Inside a foamed door, a torsion spring lies along the hinge axis and shuts the door. It needs a housing that keeps the foam out and carries the spring's reaction down to the door's bottom plate.

The plate's top face is the datum. The spring is 20 mm outside; under load it gets slimmer in one corner of the door, and up to 0.3 mm wider in the other. Its upper end sits in a slotted steel plug, whose shoulder must be held 227 mm above the datum. The plate's hole will be matched to your bore. The largest torque is 2.9 N m.

From the hinge axis there are 13 mm to the gasket's groove behind, 15 mm to the door's side and 20 mm to its front. Each door has a housing in both lower corners, so that it can be rehung; that makes 2,000 a year.

Stock steel tube does this without any forming: 24 mm outside, 1.5 mm wall, sawn to 227 mm. The length puts the plug's shoulder where the spring needs it.

The 21 mm bore leaves 0.5 mm round the relaxed spring, and still over 0.3 mm where it widens under load. Outside, the 12 mm radius stays 1 mm clear of the gasket's groove, which is the tightest neighbour.

Torque doesn't decide the wall: 2,900 x 12 / 13,480 is under 3 MPa. The 1.5 mm is there for welding to the thick plate and to the plug, and those welds also close both joints against foam.

S235 welds readily. The tube is zinc-plated after welding, so that the plating covers the heated zones too.

The model, in OpenSCAD:

```openscad
// Closer tube.

$fn = 96;

closer_tube = [24, 1.5];  // outer diameter, wall
closer_l = 227;
closer_bore = closer_tube[0] - 2 * closer_tube[1];
eps = 0.01;

// A cylinder on the z axis between two heights.
module rod(d, z) {
    translate([0, 0, min(z)])
        cylinder(d = d, h = abs(z[1] - z[0]));
}

difference() {
    rod(closer_tube[0], [0, closer_l]);
    rod(closer_bore, [-eps, closer_l + eps]);
}
```
